The wing is the moving piece of a semi-rotary pump: two opposite arms that sweep a round chamber, each with a delivery flap on the outlet side.

Datum: shaft axis and chamber mid-height.
- Chamber Ø166 × 80 mm; play 0.1 mm at tips and sides
- Shaft seat Ø22.02, with a 6 mm wide key standing 2.5 mm proud over 50 mm of straight length
- A fixed divider stops each arm's back face, 4 mm ahead of the axis, beyond a radius of 74.5 mm. Its flap heels reach in to a radius of 24 mm, 2.5 mm below that stop plane.
- A leather strip in the divider, 21.85 mm from the axis, must seal on the hub and survive the wing being lowered past it
- Each flap: pin Ø5 × 50, 5 mm above its sealing face; knuckle 28.3 mm long; plate from 8 to 39 mm out from the pin, 60 mm wide
- 92 N m, reversing; 2 bar; diesel or water
- 3,000 a year

Leakage past the arms decides how well the pump works, so tips and sides are machined to Ø165.8 and 79.8 mm. The piece is cast in brass CC754S, which runs against iron and doesn't rust in water.

The hub is Ø44, so the strip is squeezed by 0.15 mm. A 1 mm chamfer on its lower edge lets it ride over the strip. The key bears on the hub at 92,000 / 11 / (50 × 2.5) = 67 MPa.

The arms are 14 mm thick. Windows of 24 × 52 mm leave nearly 14 mm of metal on each side. Beyond the flaps, 8 mm lips widen the tip land from 14 to 22 mm, a longer path for leaking liquid.

Where hub and arm meet, 10 mm fillets dip 2 mm into the arm's back, because a plain fillet of that radius would strike the divider's flap heels. Ears 29 mm apart carry each hinge pin.

The part in OpenSCAD (millimetres):

```openscad
// Wing.

$fn = 192;
eps = 0.01;

bore_d = 166;
depth = 80;
shaft_d = 22;
wing_play = 0.1;
lead_in = 0.5;  // chamfer on the bore's lower edge and on the tips' upper and lower edges
key_w = 6;
hub_keyway = 2.8;

// the fillets dip into the arms to clear the suction flaps; the lead-in rides over the strip
hub_d = 44;
hub_fillet = 10;
hub_dip = 2;
hub_lead = 1;

wing_back = 4;
wing_seat = 18;
wing_lip = 8;
wing_web = 1.5;
fillet_x = wing_back + hub_dip - hub_fillet;
fillet_y = sqrt(pow(hub_d / 2 + hub_fillet, 2) - pow(fillet_x, 2));
hinge_at = 34;
hinge_h = 5;

ear_l = 12;
ear_w = 8.5;
ear_gap = 29;
ear_h = 10.5;
ear_hole = 5.1;

window_l = 24;
window_w = 52;
window_at = 23;
window_r = 6;

// along a seat from its hinge; the divider's lips stop the wing
lip_at = 40.5;
seat_from = -15.5;
vee_foot = 17;

// At mid-stroke, arms along y and flaps toward +x
tip = bore_d / 2 - wing_play;
half = depth / 2 - wing_play;
hub = hub_d / 2;
pivot = shaft_d / 2;

// Where the fillets meet the arms
arm_y = fillet_y + sqrt(pow(hub_fillet, 2) - pow(wing_back - fillet_x, 2));

// A solid of revolution about z through [radius, z] points.
module turned(points) {
    rotate_extrude() polygon(points);
}

// Places its children, drawn in a seat's coordinates, on both seats.
module on_seats() {
    for (a = [0, 180])
        rotate([a, 0, 0])
            translate([wing_seat, hinge_at, 0])
                rotate([90, 0, 90])
                    children();
}

// Two hinge ears with their bore, in a seat's coordinates.
module ears() {
    difference() {
        for (s = [1, -1])
            translate([-ear_l / 2, s * (ear_gap + ear_w) / 2 - ear_w / 2, -eps])
                cube([ear_l, ear_w, ear_h + eps]);
        translate([0, 0, hinge_h])
            rotate([90, 0, 0])
                cylinder(h = 2 * (ear_gap + ear_w), d = ear_hole, center = true);
    }
}

// The tool that opens the window, in a seat's coordinates.
module window() {
    translate([window_at, 0, -vee_foot])
        linear_extrude(vee_foot + eps)
            offset(r = window_r)
                square([window_l - 2 * window_r, window_w - 2 * window_r], center = true);
}

// Arms, web and lips, with the front of the hub and the corners that the fillets hollow out.
module arms_profile() {
    translate([wing_back, -bore_d / 2])
        square([wing_seat - wing_back, bore_d]);
    polygon([
        [0, 0],
        [fillet_x, fillet_y],
        [wing_back, arm_y],
        [wing_back, -arm_y],
        [fillet_x, -fillet_y]
    ]);
    intersection() {
        circle(r = hub);
        translate([wing_back, -hub]) square(2 * hub);
    }
    translate([wing_seat, 0])
        square([2 * wing_web, 2 * (hinge_at + seat_from)], center = true);
    for (s = [1, -1])
        translate([wing_seat, s * (hinge_at + lip_at + 5)])
            square([2 * wing_lip, 10], center = true);
}

module blank() {
    difference() {
        union() {
            translate([0, 0, -half])
                linear_extrude(2 * half) arms_profile();
            turned([
                [0, -half],
                [hub - hub_lead, -half],
                [hub, hub_lead - half],
                [hub, half],
                [0, half]
            ]);
        }
        // Fillets between hub and arms, with the lead-in along their lower edges
        for (s = [1, -1])
            translate([fillet_x, s * fillet_y, 0])
                turned([
                    [0, -half - eps],
                    [hub_fillet + hub_lead + eps, -half - eps],
                    [hub_fillet, hub_lead - half],
                    [hub_fillet, half + eps],
                    [0, half + eps]
                ]);
    }
}

module wing() {
    difference() {
        union() {
            intersection() {
                blank();
                turned([
                    [pivot, lead_in - half],
                    [pivot + lead_in, -half],
                    [tip - lead_in, -half],
                    [tip, lead_in - half],
                    [tip, half - lead_in],
                    [tip - lead_in, half],
                    [pivot, half]
                ]);
            }
            on_seats() ears();
        }
        on_seats() window();
        // Keyway
        translate([0, -key_w / 2, -depth / 2])
            cube([pivot + hub_keyway, key_w, depth]);
    }
}

wing();
```
